- Deck of a floor pallet on which rejected sheet blanks are piled by hand.
- Blanks measure 1000 x 880 to 1400 x 1800 mm, with sharp, oily edges. Large ones may overhang a little.
- Pile: up to 300 kg, spread.
- The deck lies on two skids, 80 wide, 80 high and 1760 long, their centrelines 900 apart.
- A low-profile pallet truck lifts it from between the skids.
- Floor space: 1400 x 2000.
- 12 a year.

Sliding steel blanks would splinter timber and catch on slats, so the deck is one smooth sheet of S235, 1200 x 1800.

The thickness comes from the span between the skids. The smallest blanks are the worst case, as their pile may cover only 880 of the deck's length. With 300 kg spread over 900, and no help from the sheet beside the pile, a 5 mm sheet sees 2943 N × 900 / 8 / (880 × 5² / 6) = 90 MPa and sags about 15 mm. That is harmless: S235 yields at 235 MPa, and over 60 of the skids' height stays free for the truck, which is about 55 high when lowered.

The deck carries the small blank whole. The largest one overhangs by 100 on each side, which keeps the pallet inside its floor space. It covers the skids with 20 to spare at each end.

There are no holes or rims: the skids are welded on below, and a rim would stop a blank from being slid across. The edges round both faces are broken by 0.3, then the pallet is painted. The four corners are rounded to a radius of 20, as the 0.3 round the faces would leave each of them a sharp upright edge at the height of an ankle.

CAD program (CadQuery, mm):

```python
"""Reject pallet."""

import cadquery as cq

EDGE_BREAK = 0.3  # on the cut edges of sheets and plates that are too large to tumble, and on sawn ends that a hand meets


def make_reject_pallet():
    """Its corners are rounded, as they lie at the height of an ankle."""
    return (
        cq.Workplane("XY")
        .box(1200, 1800, 5, centered=(True, True, False))
        .edges("|Z")
        .fillet(20)
        .faces("<Z or >Z")
        .edges()
        .chamfer(EDGE_BREAK)
    )


result = make_reject_pallet()
```
